Between a gas griddle's controls and its firebox there has to be a wall, which also supports the front of two burners and two spark electrodes. Datum: middle of the body's lower front edge, y back, z up, in mm.

- Body: 548 wide inside; top flanges with their underside at z 111, 4 mm rivets at x ±264, y 21. Floor at z 2, 4 mm rivets at x ±180, y 51.
- Control panel in front: top at z 100, rear edge at y 0. The space above it must be closed.
- Burner inlet tubes: 20 mm across, at x ±118, z 50. Each carries a 21.5 mm sleeve with a screw head reaching 13.2 from the axis underneath. The burner goes in and out through this wall, tilted by 13°.
- The wall's rear face is at y 42. Electrodes: 7 mm ceramic at x ±177, z 70, with an M4 screw 15 above.
- Firebox heat behind; outdoor use. We need 100,000 a year.

One folded sheet can close the firebox, cover the space over the controls and hold the burners. It is 1 mm DC01 steel, pierced and blanked in one stroke, folded, then coated with heat-resisting powder.

From the wall, the top runs forward under the body's flanges and ends in a lip that stops 0.5 mm above the control panel. A foot runs 16 mm back along the floor for the lower rivets. At 542 mm wide, it slides in with 3 mm to spare at each side.

The burner openings are upright slots, 23 mm wide and 36 mm high. The round lower end cradles the 20 mm tube with 0.5 mm beneath it. The width passes the 21.5 mm sleeve, and the extra height lets the burner tilt out. The electrodes pass through 8 mm holes, and 5.4 mm holes above them take M4 clinch nuts.

The part in FreeCAD (millimetres):

```python
"""Baffle."""

import FreeCAD as App
import Part
from FreeCAD import Vector

T = 1  # body sheet, bent at a radius of T
BODY_H = 112
M4_NUT_HOLE = 5.4
RIVET_HOLE = 4.2
PANEL_H = 100
BAFFLE_W, BAFFLE_D, BAFFLE_FOOT = 542, 42, 16
BAFFLE_PORT, CRADLE_PLAY = (36, 23), 0.5  # its foot cradles the inlet tube, its height lets the burner tilt out
TOP_RIVET, LOW_RIVET = (264, 21), (180, 51)
KNOB_X, KNOB_Z = 118, 50
LEG_X = KNOB_X / 2
TUBE_D = 20
SPARK_GAP = 4  # from the top of the burner's tube up to the electrode's tip
ROD_D = 7
WIRE_BEND = 6
BRACKET_PITCH = 15
SIDES = (-1, 1)


def corners(shape, *places):
    """Picks the lengthwise edges that pass through the given y, z."""
    return [
        edge for edge in shape.Edges
        if any((edge.CenterOfMass - Vector(0, y, z)).Length < T / 2 for y, z in places)
    ]


def port(x, y, z, depth):
    """An upright slot centred on x, z, that runs from y along +y."""
    length, width = BAFFLE_PORT
    r, h = width / 2, (length - width) / 2
    a, b = Vector(x - r, y, z - h), Vector(x - r, y, z + h)
    c, d = Vector(x + r, y, z + h), Vector(x + r, y, z - h)
    outline = Part.Wire([
        Part.LineSegment(a, b).toShape(),
        Part.Arc(b, Vector(x, y, z + h + r), c).toShape(),
        Part.LineSegment(c, d).toShape(),
        Part.Arc(d, Vector(x, y, z - h - r), a).toShape(),
    ])
    return Part.Face(outline).extrude(Vector(0, depth, 0))


# places in x, y
LOW_RIVETS = [(s * LOW_RIVET[0], LOW_RIVET[1]) for s in SIDES]
TOP_RIVETS = [(s * TOP_RIVET[0], TOP_RIVET[1]) for s in SIDES]
# places in x, z
PORTS = [(s * KNOB_X, KNOB_Z - TUBE_D / 2 - CRADLE_PLAY + BAFFLE_PORT[0] / 2) for s in SIDES]
ELECTRODES = [(s * (KNOB_X + LEG_X), KNOB_Z + TUBE_D / 2 + SPARK_GAP + WIRE_BEND) for s in SIDES]
SPARK_NUTS = [(x, z + BRACKET_PITCH) for x, z in ELECTRODES]

y, low, top, lip = BAFFLE_D, 2 * T, BODY_H - T, PANEL_H + T / 2
profile = [
    (0, lip), (0, top), (y, top), (y, low + T), (y + BAFFLE_FOOT, low + T),
    (y + BAFFLE_FOOT, low), (y - T, low), (y - T, top - T), (T, top - T), (T, lip),
]
points = [Vector(-BAFFLE_W / 2, py, pz) for py, pz in profile]
baffle = Part.Face(Part.makePolygon(points + points[:1])).extrude(Vector(BAFFLE_W, 0, 0))
# outside and inside of the bends
baffle = baffle.makeFillet(2 * T, corners(baffle, (0, top), (y, top), (y - T, low)))
baffle = baffle.makeFillet(T, corners(baffle, (T, top - T), (y - T, top - T), (y, low + T)))
# lower corners of the lip
lip_corners = [Vector(s * BAFFLE_W / 2, T / 2, lip) for s in SIDES]
baffle = baffle.makeFillet(4, [
    edge for edge in baffle.Edges
    if any((edge.CenterOfMass - corner).Length < T / 4 for corner in lip_corners)
])

start, depth = BAFFLE_D - 2 * T, 4 * T
holes = [port(x, start, z, depth) for x, z in PORTS]
holes += [Part.makeCylinder((ROD_D + 1) / 2, depth, Vector(x, start, z), Vector(0, 1, 0)) for x, z in ELECTRODES]
holes += [Part.makeCylinder(M4_NUT_HOLE / 2, depth, Vector(x, start, z), Vector(0, 1, 0)) for x, z in SPARK_NUTS]
holes += [Part.makeCylinder(RIVET_HOLE / 2, BODY_H, Vector(px, py, 0)) for px, py in TOP_RIVETS + LOW_RIVETS]
baffle = baffle.cut(holes)

result = baffle
Part.show(result)
```
